This shaft joins a driven gear to the propeller of a toy quadcopter. Datum: underside of the arm z 0, shaft axis upright, mm.
- Ball bearings: bore 3, at z 4.8–7.3 and 25.5–28. The shaft must slide through them by hand, from below.
- Gear: hub ∅5.2, bore ∅3.16, z 2.0 to 4.65, pressed on from above before the shaft goes in. It must not turn or be pulled downward off its place.
- Cover under the arm: top face z 1.0.
- Propeller hub: its bore is ∅3.01, round below z 33.5 and with two flat sides 2.55 apart from z 33.8 up, and ends in a floor at z 37.5. An M1.6 × 8 screw, head seated at z 42.8, pulls the floor onto the shaft's end.
- Load: lift 0.62 N, torque 9 mN·m, 5,600 rpm.
- Every gram counts in flight.
- 400,000 a year, with no fitting at assembly.

Lift pulls the shaft upward, and the gear has to carry that pull into the lower bearing. A collar at the foot, 4.4 mm across and 0.5 mm thick, sits under the gear and does this without relying on the press fit. Above it a knurled seat of 3.2 mm holds the gear against turning. The model shows this seat smooth, so the drawing must call for the knurl, 3.2 mm over its crests. The rest is 2.96 mm, which slides through the 3 mm bearings.

Turning this shape from bar would waste metal on the whole length for the sake of one collar. At 400,000 a year I head it from aluminium wire instead, with collar, seat and flats formed together. Aluminium weighs about 0.7 g here, where steel would weigh 2 g.

The top has two flats, 2.5 mm apart and 4.5 mm long, to drive the hub. It is drilled 4.5 mm deep and tapped M1.6 for 3.5 mm, of which the screw uses 2.7 mm. Between thread and flat only 0.45 mm of metal remains, which is the place to watch in falls.

The model, in CadQuery:

```python
"""Rotor shaft. A collar and a knurl, drawn as a plain cylinder over its crests, hold the gear; two flats drive the hub, and the propeller's middle screw goes into the top."""

import cadquery as cq

MACHINE = dict(d=1.6, pilot=1.25)  # ISO 7045 M1.6, and its tap drill
DECK_Z = 4.8
BEARING_BORE = 3
SLIP = 0.04  # the headed shaft slides through its bearings
SHAFT_D = BEARING_BORE - SLIP
SHAFT_Z = 1.5
SHAFT_L = 36
SHAFT_TOP = SHAFT_Z + SHAFT_L
COLLAR_D, COLLAR_T, GEAR_SEAT_D = 4.4, 0.5, 3.2
FLATS, FLATS_L, TAP_L, DRILL_L = 2.5, 4.5, 3.5, 4.5


def shaft_profile():
    r, collar, seat, shoulder, step = SHAFT_D / 2, COLLAR_D / 2, GEAR_SEAT_D / 2, SHAFT_Z + COLLAR_T, DECK_Z - 0.5
    return [(0, SHAFT_Z), (collar, SHAFT_Z), (collar, shoulder), (seat, shoulder), (seat, step), (r, step + 0.3), (r, SHAFT_TOP - 0.3), (r - 0.25, SHAFT_TOP), (0, SHAFT_TOP)]


result = (
    cq.Workplane("XZ")
    .polyline(shaft_profile())
    .close()
    .revolve(360, (0, 0), (0, 1))
    .faces(">Z")
    .workplane(origin=(0, 0, SHAFT_TOP))
    .rarray(FLATS + SHAFT_D, 1, 2, 1)
    .rect(SHAFT_D, SHAFT_D)
    .cutBlind(-FLATS_L)
    .faces(">Z")
    .workplane(origin=(0, 0, SHAFT_TOP))
    .hole(MACHINE["d"], TAP_L)
    .faces(">Z")
    .workplane(origin=(0, 0, SHAFT_TOP))
    .hole(MACHINE["pilot"], DRILL_L)
)
```
